Inside the upright ram of a machining centre, two of these keep a welded box square. The box has 6.35 mm front and side walls, 387.3 mm apart inside, and a thicker back plate. With the ram's axis as datum, the front wall's inner face is 193.6 mm forward and the back plate's is 181.3 mm behind. The long seams between the walls are welded.

The cutter loads the ram with 800 N from the side and twists it with 230 N m. Cables and a 46 mm hose run up and down inside and must pass this level. The part goes in from the rear before the back plate. Twenty are needed a year.

Thin walls keep the ram light, but a box of thin walls can lose its square shape under twist. A flat frame across the inside holds the front and side walls in place. It is cut from 9.53 mm S235 plate and welded to the front and sides while the back is still open. The back plate then closes against its rear edge.

The outline is 387.3 x 375 mm and fills the box, so it also sets the walls square during welding. Its corners are rounded by 14 mm to pass the long seams.

A 290 mm square opening, with 40 mm corners, lets the hose and cables through. It leaves a band about 49 mm wide at the front and sides and 36 mm at the back, which is what resists the box's change of shape.

The part in CadQuery (millimetres):

```python
"""Ram rib."""

import cadquery as cq

PLATE_6 = 6.35
PLATE_10 = 9.53
PLATE_19 = 19.05
SKIM = 0.4  # ground off the seats of rails, racks and flanges
RAM = 400
RIB_CORNER = 14
RAM_INSIDE = RAM - 2 * PLATE_6

bottom = -RAM_INSIDE / 2
top = RAM / 2 - PLATE_19 + SKIM

window = cq.Workplane("XY").box(RAM - 110, RAM - 110, PLATE_10).edges("|Z").fillet(40)

result = (
    cq.Workplane("XY")
    .box(RAM_INSIDE, top - bottom, PLATE_10)
    .edges("|Z")
    .fillet(RIB_CORNER)
    .translate((0, (top + bottom) / 2, 0))
    .cut(window)
)
```
